Lid for a pressure cooker, closed by a 30° clockwise turn. Datum: pot axis and top of its rim; angles anticlockwise from the handle, lid shut.

- Pot: bore 220 mm. Six rim lugs, 1.5 thick, radius 122.5, the first from 1.5° to 28.5°, then every 60°. Between them the rim's radius is 118.
- Seal: a ring of 123.8 free radius, seated 9.0 above the rim in a 123.5 radius, held when the lid is off. It has two lips toward the steam, the lower one on the rim, and outside them a heel from 1.1 to 8.8 above the rim.
- Three M10 valve stubs on flat seats: on the axis at height 39.0, and toward the handle at 73.5 (height 28.9) and 98 (27.4).
- A 4.5 mm lock rod slides through at 0°, 1.4 below the rim.
- The handle's mount is welded to a vertical wall of radius 112 and a ledge at height 10.5.
- The turn stops positively both ways.
- If all valves fail, the seal must be able to escape at the side.
- Load: 80 kPa out to the seal, 3.6 kN; 200 kPa proof. 100,000 a year.

A flat 1.5 mm disc, freely supported, would bulge by 4 to 5 mm and see about 260 MPa at 80 kPa, past the 210 MPa or so at which annealed 304 yields. I draw the lid from 1.5 mm 304 with a 16 mm step, a 4 mm crown and a raised centre, which stiffen it for about 120 g more than the flat disc. Two valve lands are struck flat in the slope.

The skirt is trimmed long, and six lugs are folded inward from it to a radius of 118.7. They pass the pot's rim by 0.7 mm and overlap its lugs by 3.8 mm. Each carries 600 N about 3.7 mm from the skirt's middle, roughly 130 MPa over its 44 mm flat. At the 200 kPa proof that becomes about 335 MPa, more than annealed 304 bears without yielding; the lugs then rely on the cold work of drawing and folding, so the first lids must show no lasting set at that pressure. Their ends slope down by 3 mm and draw the lid onto its seal.

The gap between pot lugs is 33° and the turn 30°, so a tab 6.1 mm wide, lanced inward at 210°, meets a lug at both ends of the turn.

A 16 × 8.4 mm window at 105°, over a gap in the pot's lugs, lets the seal bulge out as a last resort.

The part in build123d (millimetres):

```python
"""Lid, shut. Heights start at the hob, 204.5 below the top of the pot's rim; x points to the handle."""

from math import copysign, cos, radians, sin
from build123d import *

WALL = 1.5
RIM_Z = 204.5
LUGS = 6
LID_R, SKIRT_Z, LEDGE_Z, STEP_R, LID_Z = 125, 197.5, 215, 112, 231
CROWN, BOSS_R, BOSS_TOP_R, BOSS_Z = 4, 46.5, 39, 243.5
SLOPE = CROWN / (STEP_R - BOSS_R)
FOLD_Z, FOLD_R, FOLD_START, FOLD_ARC = RIM_Z - 2 * WALL - 0.3, 118.7, 3, 20.5  # the fold's inner radius
LEAD_ARC, LEAD_H = 3.5, 3
STOP_ANGLE, STOP_W, STOP_H, STOP_Z, STOP_DEPTH = 210, 6.1, 4.5, 207, 3.2
RELIEF_ANGLE, RELIEF_W, RELIEF_H, RELIEF_Z, RELIEF_ROUND = 105, 16, 8.4, 209.2, 2  # between two lugs, and taller than the gasket's heel
VALVE_X, FLOAT_X = 73.5, 98
VALVE_Z, GUIDE_Z = (LID_Z + SLOPE * (STEP_R - x) for x in (VALVE_X, FLOAT_X))
VALVES, LAND_D = [(0, 0, BOSS_Z), (VALVE_X, 0, VALVE_Z), (FLOAT_X, 0, GUIDE_Z)], 16.5
STUB_HOLE = 10.2
ROD_Z = RIM_Z - 1.4
ROD_HOLE = 5.8
LID_LINE = [(0, BOSS_Z), (BOSS_TOP_R, BOSS_Z, 5), (BOSS_R, LID_Z + CROWN, 2), (STEP_R, LID_Z, 5.5), (STEP_R, LEDGE_Z, 2), (LID_R, LEDGE_Z, 3)]


class Outline(BaseSketchObject):
    """A face through corners (x, y) or (x, y, radius)."""

    def __init__(self, *corners, mode=Mode.ADD):
        with BuildLine() as line:
            FilletPolyline([c[:2] for c in corners], radius=[sum(c[2:]) for c in corners], close=True)
        super().__init__(Face(line.wire()), mode=mode)


def beside(line, t):
    """The line that runs t to the left of the given one."""
    ways = [(Vector(b[:2]) - Vector(a[:2])).normalized() for a, b in zip(line, line[1:])]
    moved = []
    for corner, a, b in zip(line, ways[:1] + ways, ways + ways[-1:]):
        p = Vector(corner[:2]) + Vector(-a.Y - b.Y, a.X + b.X) * (t / (1 + a.dot(b)))
        moved.append((p.X, p.Y, *(r - t * copysign(1, a.cross(b).Z) for r in corner[2:])))
    return moved


def sheet(line, t):
    """The corners of a sheet's section, t thick to the left of the line."""
    return line + beside(line, t)[::-1]


def polar(r, angle, aside=0):
    a = radians(angle)
    return r * cos(a) - aside * sin(a), r * sin(a) + aside * cos(a)


def on_wall(r, angle, z):
    """The plane that touches radius r at that angle, its z pointing outward."""
    return Plane((*polar(r, angle), z), x_dir=(*polar(0, angle, 1), 0), z_dir=(*polar(1, angle), 0))


def across(corners, width=200):
    """A side view, drawn out evenly to both sides."""
    with BuildPart() as block:
        with BuildSketch(Plane.XZ.offset(-width / 2)):
            Outline(*corners)
        extrude(amount=width)
    return block.part


def lid_form(inset, skirt_z):
    """All that lies under the lid's outer face, or under a face that is inset from it. Two lands are coined flat for the valves."""
    r, blend, lands = LAND_D / 2, 1, [(x, y, z - inset) for x, y, z in VALVES[1:]]
    with BuildPart() as form:
        with BuildSketch(Plane.XZ):
            Outline(*beside([*LID_LINE, (LID_R, skirt_z)], -inset), (0, skirt_z))
        revolve()
        with Locations(lands):
            Cone(r, r + 2 * blend, blend, align=(Align.CENTER, Align.CENTER, Align.MIN), mode=Mode.SUBTRACT)
            Cone(r + 2 * blend, r, blend, align=(Align.CENTER, Align.CENTER, Align.MAX))
    return form.part


def lid_shell():
    """The lid as drawn and pierced, with a straight skirt."""
    with BuildPart() as lid:
        add(lid_form(0, SKIRT_Z))
        add(lid_form(WALL, SKIRT_Z), mode=Mode.SUBTRACT)
        with Locations(VALVES):
            Hole(STUB_HOLE / 2, 2 * WALL)
        with Locations(on_wall(LID_R, 0, ROD_Z)):
            Hole(ROD_HOLE / 2, 2 * WALL)
        with BuildSketch(on_wall(LID_R, RELIEF_ANGLE, RELIEF_Z)):  # from about 200 kPa the gasket bulges out here until its lower lip leaves the rim
            RectangleRounded(RELIEF_W, RELIEF_H, RELIEF_ROUND)
        extrude(amount=-3 * WALL, mode=Mode.SUBTRACT)
    return lid.part


def fold(angle, drop=0):
    """The section of a lid's lug; where it runs out into the skirt, it lies lower and is shorter by as much."""
    with BuildSketch(Plane.XZ.rotated((0, 0, angle))) as section:
        Outline(*sheet([(FOLD_R + drop, FOLD_Z - drop), (LID_R, FOLD_Z - drop, 2 * WALL), (LID_R, RIM_Z)], WALL))
    return section.sketch


with BuildPart() as lid:
    add(lid_shell())
    with BuildPart(mode=Mode.PRIVATE) as strip:  # the part of the skirt that becomes a lug
        with BuildSketch(Plane.XZ.rotated((0, 0, -LEAD_ARC))):
            Polygon((FOLD_R, SKIRT_Z), (LID_R + 1, SKIRT_Z), (LID_R + 1, RIM_Z), (FOLD_R, RIM_Z))
        revolve(revolution_arc=FOLD_ARC + 2 * LEAD_ARC)
    with BuildPart(mode=Mode.PRIVATE) as lug:  # its ends slope down, bend and all, and draw the lid onto its gasket
        revolve(fold(0), revolution_arc=FOLD_ARC)
        loft([fold(-LEAD_ARC, LEAD_H), fold(0)], ruled=True)
        loft([fold(FOLD_ARC), fold(FOLD_ARC + LEAD_ARC, LEAD_H)], ruled=True)
    with PolarLocations(0, LUGS, start_angle=FOLD_START + LEAD_ARC):
        add(strip.part, mode=Mode.SUBTRACT)
        add(lug.part)
    with Locations(Rot(0, 0, STOP_ANGLE)):  # a tab lanced inward stops the turn both ways
        low = STOP_Z - STOP_H
        add(across([(LID_R, STOP_Z), (LID_R - STOP_DEPTH, low), (LID_R, low)], STOP_W), mode=Mode.SUBTRACT)
        add(across([(LID_R - 0.5, STOP_Z), (LID_R - WALL, STOP_Z), (LID_R - WALL - STOP_DEPTH, low), (LID_R - STOP_DEPTH, low)], STOP_W))

result = lid.part
```
